On the intermediate shaft of a robot's tool rotation sits a belt wheel that reverses several times a second and passes on 6 Nm at the peak. From the underside of the shaft's lower bearing downward, the seat is 15 mm across and 22 mm long with a 5 mm key; the wheel must press on the bearing's inner ring (21.4 mm outside) without touching the outer one (29 mm inside), and a smaller pulley is screwed up against it from below. A fixed plate with a 31 mm hole reaches 3.5 mm below the bearing. The 3GT belt is 15 mm wide and 276 mm long, comes from a flanged 22-tooth pinion 63.0 mm away, and runs between 6 and 22.5 mm. 1,000 wheels a year.

For this belt and distance the wheel needs 72 teeth, 68 mm across. They run from 5.5 to 22.5 mm, so they cover the belt's whole range and clear the plate by 2 mm. The pinion's flanges guide the belt, so the wheel has none.

A 24 mm hub reaches up through the plate's hole. It covers the bearing's inner ring and stays 2.5 mm inside the outer one. The wheel is 22.5 mm long on a 22 mm seat, so the pulley below clamps it firmly against the bearing.

Because it reverses so often, weight counts. It is aluminium, and six 15 mm holes on a 44 mm circle take out about 49 g. They leave a 3.3 mm rim under the teeth, and the keyway lies between two of them.

It is turned from grooved pulley bar, with a broached keyway.

The model, in CadQuery:

```python
"""Idler pulley. From the hub, which clamps the lower bearing's inner ring."""

import math
import cadquery as cq

LEAD_IN = 0.5
KEY_DEPTH = {3: (1.8, 1.4), 4: (2.5, 1.8), 5: (3, 2.3)}  # DIN 6885: in the shaft, in the hub
GT3 = (3, 0.38, 1.17, 0.85, 0.3)  # pitch, pitch line, depth, groove radius, tip radius
MOTOR_BELT = (GT3, 72)  # 178 N of 300, on 8 teeth; it loads the motor's shaft with 180 N, of 245 allowed
WHEEL_FACE = 17
WHEEL_HUB = 5.5
HUB_D = 24
WHEEL_HOLES = (44, 6, 15)
WHEEL_SEAT = (15, 5)  # shaft, key


def polar(radius, angle):
    return radius * math.cos(math.radians(angle)), radius * math.sin(math.radians(angle))


def tip_radius(pitch, pitch_line, teeth):
    return teeth * pitch / (2 * math.pi) - pitch_line


WHEEL_L = WHEEL_HUB + WHEEL_FACE


def keyway(bore, key, z0, z1):
    """DIN 6885 keyway in a hub, toward +x."""
    return cq.Workplane("XY", origin=(0, 0, z0)).box(
        bore / 2 + KEY_DEPTH[key][1], key, z1 - z0, centered=(False, True, False)
    )


def toothing(profile, teeth, z0, z1):
    """A pulley bar: round-bottomed grooves between rounded lands."""
    pitch, pitch_line, depth, groove, corner = profile
    tip = tip_radius(pitch, pitch_line, teeth)
    hollow, crest = tip - depth + groove, tip - corner
    angle = math.degrees(math.acos((hollow**2 + crest**2 - (groove + corner) ** 2) / (2 * hollow * crest)))
    centre, land = cq.Vector(*polar(crest, angle)), cq.Vector(*polar(tip, angle))
    flank = centre + (cq.Vector(hollow, 0) - centre).normalized() * corner
    shoulder = centre + (flank + land - centre * 2).normalized() * corner

    def other(p):
        return cq.Vector(p.x, -p.y)

    def turn(p, a):
        return polar(p.Length, math.degrees(math.atan2(p.y, p.x)) + a)

    arcs = [
        (other(shoulder), other(flank)),
        (cq.Vector(tip - depth, 0), flank),
        (shoulder, land),
        (cq.Vector(*polar(tip, 180 / teeth)), cq.Vector(*polar(tip, 360 / teeth - angle))),
    ]
    section = cq.Workplane("XY", origin=(0, 0, z0)).moveTo(*polar(tip, -angle))
    for k in range(teeth):
        for middle, end in arcs:
            section = section.threePointArc(turn(middle, k * 360 / teeth), turn(end, k * 360 / teeth))
    return section.close().extrude(z1 - z0)


hub = cq.Workplane("XY").circle(HUB_D / 2).extrude(WHEEL_HUB)

wheel = (
    toothing(*MOTOR_BELT, WHEEL_HUB, WHEEL_L)
    .union(hub)
    .faces(">Z")
    .workplane(origin=(0, 0, WHEEL_L))
    .polarArray(WHEEL_HOLES[0] / 2, 30, 360, WHEEL_HOLES[1])
    .hole(WHEEL_HOLES[2])
    .faces(">Z")
    .workplane(origin=(0, 0, WHEEL_L))
    .hole(WHEEL_SEAT[0])
    # the hub's outer edge and the bore's lead-in
    .faces("<Z")
    .edges()
    .chamfer(LEAD_IN)
    .cut(keyway(*WHEEL_SEAT, 0, WHEEL_L))
)

result = wheel
```
